This shaft carries a robot's forearm at the elbow and passes the drive torque from a gear to the forearm.

Positions are from the shaft's middle.

- Two bearings, 12 × 24 × 6 mm, centred at ±42.5; their outer faces are at ±45.5.
- A washer on each end holds the inner rings. End float is set there with 0.3 mm shims.
- Gear with a 12.03 mm bore, held by a 4 mm hardened pin at +18.5.
- Forearm lug, held by an equal pin at −18.5.
- The shaft is pushed in from one side through gear, lug and the forearm's two 12.03 mm holes.
- Peak torque 30 N m, rated torque 21 N m, both reversing. The gear also pushes sideways with 1.5 kN at +10.
- A potentiometer's rotor is screwed to one end.
- No play may arise between gear and forearm. Required: 2 a year.

The critical section is the cross-hole at the gear. The near bearing carries 1.5 × 52.5 / 85 ≈ 0.93 kN, which bends the shaft there with 0.93 × 24 ≈ 22 N m. With the hole taken out of the section, that is about 300 MPa. The 30 N m of torque adds 123 MPa of shear, so the combined stress is near 370 MPa. At the edge of the hole it nearly doubles, to about 700 MPa. I therefore choose 42CrMo4 rather than plain steel, quenched and tempered to a yield point of at least 900 MPa. At the rated 21 N m the edge sees 700 × 21 / 30 = 490 MPa. This steel's fatigue limit is about 500 MPa on a polished bar, but about a tenth less, 450 MPa, in a reamed hole, and the pressed pin lowers it further. So reversals at the rated torque already use up the shaft's life, and peaks do so faster. The elbow must therefore be taken apart at least once a year and the shaft's holes checked for cracks; a cracked shaft is replaced.

The shaft is one diameter, 12.01 mm, so it slides in from either side. It is turned and then ground, which gives the bearings a 0.01 mm tight seat. The pin holes are reamed to 3.98 mm, so the pins sit without play. In each pin the shear is 30,000 / 12 / 12.6 ≈ 200 MPa.

The length is 90.4 mm. Each end stops 0.3 mm inside the bearing's face and leaves room for the shim. An M5 thread, 10 mm deep, takes the screw at each end.

CAD program (CadQuery, mm):

```python
"""Elbow shaft."""

import cadquery as cq

PITCH = {2: 0.4, 2.5: 0.45, 3: 0.5, 4: 0.7, 5: 0.8, 6: 1}
TIGHT = 0.01  # ball bearings' seats
GRIP_FIT = 0.02
SHIM_T = 0.3
CAP_X = 35.5
CAP_T = 10
ELBOW_SHAFT_D = 12
WHEEL_PIN_X = 18.5


def tap(body, face, m, depth):
    """A blind thread, with its core hole two pitches deeper."""
    return body.faces(face).workplane().cboreHole(m - PITCH[m], m, depth, depth + 2 * PITCH[m])


lead = 0.5
end = CAP_X + CAP_T - SHIM_T

shaft = (
    cq.Workplane("XY")
    .circle((ELBOW_SHAFT_D + TIGHT) / 2)
    .extrude(end, both=True)
    .faces("|Z")
    .edges()
    .chamfer(lead)
)
for face in ("<Z", ">Z"):
    shaft = tap(shaft, face, 5, 10)

wheel_pins = (
    cq.Workplane("XZ")
    .pushPoints([(0, side * WHEEL_PIN_X) for side in (-1, 1)])
    .circle((4 - GRIP_FIT) / 2)
    .extrude(ELBOW_SHAFT_D, both=True)
)

result = shaft.cut(wheel_pins)
```
